Design the latch that holds a car-charging connector in the car's inlet until the driver's thumb frees it. In mm, x runs back from the handle's front face and y up from the connector's axis.

- Inlet: catch from x = -11.5 to -7.5, top at y = 29.5; the barrel under it reaches y = 25.4.
- Pivot: 3 mm steel pin across the handle at (36, 30).
- Handle: channel 12.6 wide, floor at y = 28.5, open below from x = 30.5 to 64.5 and through an 8 mm hole at x = 77.
- Coil spring in that hole: 5.6 inside, foot at y = 19, 7 N at 15 long, 13 N at 10.7.
- Microswitch: plunger top at (60, 27.2), 1.5 N, opens after 0.8 of its 3 mm travel. It must open before the catch is free.

A latched connector may be tugged with 200 N. Thumb force: 25 N at most. Outdoors, -30 to 50 °C. 20,000 a year.

The tug must not open the latch, and the switch must open before the hook lets go.

- **Hook:** its tip at y = 26 overlaps the catch by 3.5 mm. It sits only 4 mm below the pivot, so 200 N lifts with 800 N·mm, while friction at 0.2 resists with 200 x 0.2 x 48 = 1,900 N·mm.
- **Stops:** a toe and a heel meet the channel floor 6° apart, which lifts the hook 48 x sin 6° = 5 mm, clear of the catch.
- **Switch finger:** it sits 24 mm behind the pivot, 0.1 mm off the plunger. The switch opens at 0.9 x 48 / 24 = 1.8 mm of hook lift, with 1.7 mm still engaged.
- **Thumb pad:** its front edge, 30 mm behind the pivot, needs (13 x 41 + 1.5 x 24) / 30 = 19 N while nothing pulls on the connector.
- **Material:** the 7.2 mm deep neck sees 200 N x 8.6 mm / 100 mm³ + 200 N / 63 mm² = 20 MPa, which suits injection-moulded PA6-GF30.
- **Moulding:** side pockets leave a 3 mm web, since a 12 mm lump would sink. Parted in its middle plane, it needs no slides.

CAD program (FreeCAD, mm):

```python
"""Latch lever. Hook in front, thumb pad behind; the toe and the heel are its stops, and the finger works the microswitch."""

import FreeCAD as App
import Part
from FreeCAD import Vector
from math import radians, tan

LEVER_W = 12
CHANNEL_Y = 28.5
PIVOT = (36, 30)
LIFT = 6
HOOK_X = -12
HEEL_X = 92
SPRING_X = 77
SPRING_Y = 19
SPRING_L = 15
SWITCH = (61.5, 19)
PLUNGER_X = -1.5
PLUNGER_Y = 8.2
FINGER = (8, 2.6)


def post(d, z0, z1, draft=1.0):
    """A round boss or core pin, d across at z0, that narrows toward z1."""
    h = abs(z1 - z0)
    return Part.makeCone(d / 2, d / 2 - h * tan(radians(draft)), h, Vector(0, 0, z0), Vector(0, 0, z1 - z0))


def drafted(profile, size, z0, z1, draft=1.0):
    """The profile of that size at z0, drawn to z1 with draft."""
    inset = abs(z1 - z0) * tan(radians(draft))
    start = profile(*size).translated(Vector(0, 0, z0))
    end = profile(*size, inset=inset).translated(Vector(0, 0, z1))
    return Part.makeLoft([start, end], True, True)


def slot(l, w, inset=0.0):
    c, r = (l - w) / 2, w / 2 - inset
    a, b = Vector(-c, -r, 0), Vector(c, -r, 0)
    d, e = Vector(c, r, 0), Vector(-c, r, 0)
    return Part.Wire([
        Part.LineSegment(a, b).toShape(),
        Part.Arc(b, Vector(c + r, 0, 0), d).toShape(),
        Part.LineSegment(d, e).toShape(),
        Part.Arc(e, Vector(-c - r, 0, 0), a).toShape(),
    ])


def outline(points, radius, inset=0.0):
    """A counterclockwise polygon with round corners, moved inward by inset."""
    pts = [Vector(x, y, 0) for x, y in points]
    corners = []
    for i, p in enumerate(pts):
        d1 = (p - pts[i - 1]).normalize()
        d2 = (pts[(i + 1) % len(pts)] - p).normalize()
        n1, n2 = Vector(-d1.y, d1.x, 0), Vector(-d2.y, d2.x, 0)
        turn = 1 if d1.cross(d2).z > 0 else -1  # -1 at an inside corner
        centre = p + (n1 + n2) * (turn * radius / (1 + n1.dot(n2)))
        r = turn * radius - inset
        middle = (n1 + n2).normalize()
        corners.append((centre - n1 * r, centre - middle * r, centre - n2 * r))
    edges = []
    for i, (a, m, b) in enumerate(corners):
        edges.append(Part.LineSegment(corners[i - 1][2], a).toShape())
        edges.append(Part.Arc(a, m, b).toShape())
    return Part.Wire(edges)


heel, seat = CHANNEL_Y + (HEEL_X - PIVOT[0]) * tan(radians(LIFT)), SPRING_Y + SPRING_L
side = [(-24, 33), (-16, 26), (HOOK_X, 26), (HOOK_X, 31), (1, 31), (2, CHANNEL_Y), (7, CHANNEL_Y), (8, 31), (44, 31), (SPRING_X - 6, seat), (SPRING_X + 6, seat), (HEEL_X, heel),
        (HEEL_X, 45), (78, 43.5), (66, 45), (58, 41), (20, 41), (-20, 37.5)]
pocket = [(-20.5, 33), (-14.3, 27.5), (-14.3, 33.3), (44, 33.3), (68, 36.3), (89.5, 36.7), (89.5, 42), (78, 41), (66, 42.3), (58, 38.7), (20, 38.7), (-19, 35.3)]

half = drafted(outline, (side, 0.5), 0, LEVER_W / 2)
boss = post(8, 0, LEVER_W / 2).translated(Vector(PIVOT[0], PIVOT[1], 0))
finger = drafted(slot, FINGER, 0, LEVER_W / 2)
finger.rotate(Vector(0, 0, 0), Vector(0, 0, 1), 90)
finger.translate(Vector(SWITCH[0] + PLUNGER_X, SWITCH[1] + PLUNGER_Y + 0.1 + FINGER[0] / 2, 0))
half = half.fuse(boss).fuse(finger).removeSplitter()
half = half.cut(drafted(outline, (pocket, 0.8), LEVER_W / 2, 1.5))
lever = half.fuse(half.mirror(Vector(0, 0, 0), Vector(0, 0, 1))).removeSplitter()

# spring peg
peg = post(4.5, -1, 3.5, 6)
peg.rotate(Vector(0, 0, 0), Vector(1, 0, 0), 90)
peg.translate(Vector(SPRING_X, seat, 0))
lever = lever.fuse(peg).removeSplitter()

lever = lever.cut(Part.makeCylinder(1.6, LEVER_W + 2, Vector(PIVOT[0], PIVOT[1], -LEVER_W / 2 - 1)))

result = lever
Part.show(result)
```
